A control-surface servo sits on a small tray that closes an opening in the lower skin of a wing or tail panel. The tray is 58 x 54 mm and 1.5 thick. Two of the parts wanted here hold it, one along each 54 mm edge, each fixed to the flat face of a plywood rib.

From that rib face, the tray's two screws stand 4.1 out and 42 apart. They are 2.2 tapping screws, 6.5 long, put in from below and taken out whenever a servo is changed. The servo's plug starts 8.5 from the rib face.

If the servo stalls, its rod pulls with 91 N along the rib, 14.5 below the tray's upper face. Count on one part taking nearly all of it. Expect -40 to 60 °C. With eight in each aircraft, we need 1,200 a year.

It is a small bar with two screw bosses, printed flat in ASA; nothing in it needs a tool.

The bar is 54 long, 8 wide and 4 thick. The 8 keeps it clear of the servo's plug. With its rounded corners it has 48 x 4 = 192 mm² to glue to the rib, so the full 91 N makes 0.47 MPa of shear on average. It pulls 16.5 below the middle of that face, and the twist of 91 x 16.5 = 1,500 N mm raises the shear to 1.1 MPa at the bar's ends.

The rod pulls below the tray and tries to tip it: 91 x 14.5 / 42 = 31 N on the screws at one end. They pass 1.5 of tray and bite 5 deep, which is more than the bar's thickness. Two 6 mm bosses therefore raise it to 6 at the screws alone. Their 1.7 holes go right through, so a screw never bottoms.

Those 31 N also pull 4.1 out from the rib and peel the glue: 31 x 4.1 = 127 N mm, or 2.0 MPa if half the bar's length shares it. So the bar needs a 2 mm fillet of glue along its top, where the joint would open. That makes the joint 6 high and brings the peel to 0.9 MPa.

CAD program (CadQuery, mm):

```python
"""Servo rail. z = 0 is the face that lies on the tray, and x = 0 the line of the screws, 4.1 from the rib."""

import cadquery as cq

TRAY_HALF = 27
TRAY_SCREW_Y = 21
RAIL, RAIL_T, RAIL_BOSS = 8, 4, 6  # two of them, bonded to ribs, carry each tray

result = (
    cq.Workplane("XY")
    .box(RAIL, 2 * TRAY_HALF, RAIL_T, centered=(True, True, False))
    .edges("|Z")
    .fillet(3)
    .faces(">Z")
    .workplane()
    .rarray(1, 2 * TRAY_SCREW_Y, 1, 2)
    .circle(RAIL / 2 - 1)
    .extrude(RAIL_BOSS - RAIL_T)
    .faces(">Z")
    .workplane()
    .rarray(1, 2 * TRAY_SCREW_Y, 1, 2)
    .hole(2 * 0.85)  # for a 2.2 tapping screw
)
```
